The casters of a service cart screw into plastic corner plugs, which need a metal thread.

- Mates with an M12 x 1.75 stem, 25 mm long, whose first 2.5 mm is unthreaded. A lock washer 1 mm thick and 20.5 mm across lies between the stem's collar and this part's face.
- The plug is moulded round it. No plastic may enter the thread.
- Room inside the plug: 25 mm across, 50 mm deep.
- The stem is tightened with a 24 mm spanner, and the part must not turn in the plastic.
- It must not pull out when the cart is lifted.
- The caster pushes up with 745 N, 36 mm off the stem's axis.
- Damp and detergent reach the open end.
- Four to a cart, 80,000 a year.

A blind nut keeps molten plastic out of the thread, as long as the mould shuts off on its mouth. At 80,000 a year it is cold-headed from C10C steel, its groove rolled, then drilled, tapped and zinc plated.

The stem enters 24 mm after the washer. A 13 mm mouth, 2.5 mm deep, clears its plain neck, and the thread runs on to 27 mm, so the stem tightens on the collar and never on the bottom of the hole. About 20 mm of thread engages.

Torque goes into a hexagon, 19 mm across flats and 24 mm long. Pull is taken by a groove, 3 mm wide and 16 mm across at its root. It lies beyond the tapped length, where the hole is only 10.2 mm and 2.9 mm of wall remains. The rest is 18 mm round, 41 mm long in all. Upward load spreads over the hexagon's 313 mm², 2.4 MPa on the plastic; bending is to be tested.

CAD program (FreeCAD, mm):

```python
"""Caster insert."""

import math
import FreeCAD as App
import Part
from FreeCAD import Vector

insert_d, insert_l, insert_af, insert_hex_l = 18, 41, 19, 24
groove_d, groove_z, groove_w = 16, 28, 3
tap_drill, drill_l, tap_l, mouth_l = 10.2, 31, 27, 2.5
stem_d = 12
washer_bore = 13
bored = True

# A blind M12 nut: its hexagon takes the spanner's torque and its groove the pull
corner_r = insert_af / 2 / math.cos(math.radians(30))
corners = [
    Vector(corner_r * math.cos(math.radians(60 * i)), corner_r * math.sin(math.radians(60 * i)), 0)
    for i in range(6)
]
hexagon = Part.Face(Part.makePolygon(corners + corners[:1])).extrude(Vector(0, 0, insert_hex_l))
groove_top = groove_z + groove_w
nut = hexagon.multiFuse([
    Part.makeCylinder(insert_d / 2, groove_z - insert_hex_l, Vector(0, 0, insert_hex_l)),
    Part.makeCylinder(groove_d / 2, groove_w, Vector(0, 0, groove_z)),
    Part.makeCylinder(insert_d / 2, insert_l - groove_top, Vector(0, 0, groove_top)),
]).removeSplitter()

if bored:
    profile = [
        Vector(0, 0, 0),
        Vector(washer_bore / 2, 0, 0),
        Vector(washer_bore / 2, 0, mouth_l),
        Vector(stem_d / 2, 0, mouth_l),
        Vector(stem_d / 2, 0, tap_l),
        Vector(tap_drill / 2, 0, tap_l),
        Vector(tap_drill / 2, 0, drill_l),
        Vector(0, 0, drill_l + 0.3 * tap_drill),
    ]
    bore = Part.Face(Part.makePolygon(profile + profile[:1])).revolve(
        Vector(0, 0, 0), Vector(0, 0, 1), 360
    )
    nut = nut.cut(bore)

result = nut
Part.show(result)
```
